A nylon track sprocket needs a metal hub between it and a 20 mm steel shaft. All places are measured from the sprocket's middle plane. The sprocket's web is 14 mm thick, with a 40 mm bore and six M6 screws on a 58 mm circle, put in from outboard. Inboard, a seal sleeve of 25 mm ends at 15 mm, and a fixed bearing nose of 42 mm ends at 17 mm; mud should not find a straight way in between them. Outboard, the shaft ends at 20.5 mm, where a screw and a 30 mm washer clamp the hub against the sleeve. The shaft's key is 6 x 6 x 28 mm and stands 2.5 mm out. Peak torque is 40 N m. The hub is fitted by hand. Sixty are made a year.

The key decides the material. At the peak its flank carries 40 / 0.010 = 4,000 N on 22 x 2.2 mm, or 83 MPa. 7075-T6 bears that with a wide margin and weighs a third of steel.

Bore, sprocket seat and flange face are turned in one chucking, so the sprocket runs true. The bore slides over the shaft, and its keyway is broached right through. A 39.9 mm barrel centres the sprocket. A flange 74 mm across and 12 mm thick backs the web and takes the six M6 threads.

The barrel ends at 21 mm, 0.5 mm beyond the shaft, so the washer presses on the hub. In the inboard face, a recess of 44 mm and 4 mm deep reaches 2 mm over the fixed nose with 1 mm of gap all round. Mud has to turn corners to reach the seal.

The part in CadQuery (millimetres):

```python
"""Sprocket hub. It slides over its key by hand, 20 H7 on g6, with anti-fretting paste in the bore and dry end faces. The end screw clamps it,
through seal sleeve and bearing, against the shaft's collar. Its recess runs over the housing's nose as a mud labyrinth.
z = 0 is the hub's inboard face, 19 mm inboard of the sprocket's middle plane, and z points outboard. TRACK_X, HUB_IN and HUB_OUT
are measured from the middle of the robot that the hub drives."""

import cadquery as cq

LEAD = 0.5  # lead-in chamfer on bores, spigots and shaft ends
TRACK_X = 226
DRIVE_BEARING = (20, 26.5, 47, 14)
SPROCKET_WEB = 14
HUB_OUT = 247
KEYWAY_TO = 12.8
HUB_IN = 207
HUB_D = 40
HUB_FLANGE = 74
HUB_PCD = 58
LABYRINTH = (44, 4)
HUB_FACE = TRACK_X - SPROCKET_WEB / 2
KEY_B = 6  # width


def half_section(points):
    """Radius and height, to revolve about z."""
    return cq.Workplane("XZ").polyline(points).close()


face, end, bore, seat = HUB_FACE - HUB_IN, HUB_OUT - HUB_IN, DRIVE_BEARING[0] / 2, HUB_D / 2 - 0.05
cup, deep = LABYRINTH[0] / 2, LABYRINTH[1]
hub = half_section([(cup, 0), (HUB_FLANGE / 2 - LEAD, 0), (HUB_FLANGE / 2, LEAD), (HUB_FLANGE / 2, face - LEAD), (HUB_FLANGE / 2 - LEAD, face), (seat, face), (seat, end - 1), (seat - 1, end),
                    (bore + LEAD, end), (bore, end - LEAD), (bore, deep + 0.3), (bore + 0.3, deep), (cup, deep)]).revolve(360, (0, 0), (0, 1))
keyway = cq.Workplane("XY").box(KEYWAY_TO, KEY_B, end, centered=(False, True, False))
holes = cq.Workplane("XY").polarArray(HUB_PCD / 2, 30, 360, 6).circle(6 / 2).extrude(face)

result = hub.cut(keyway).cut(holes)
```
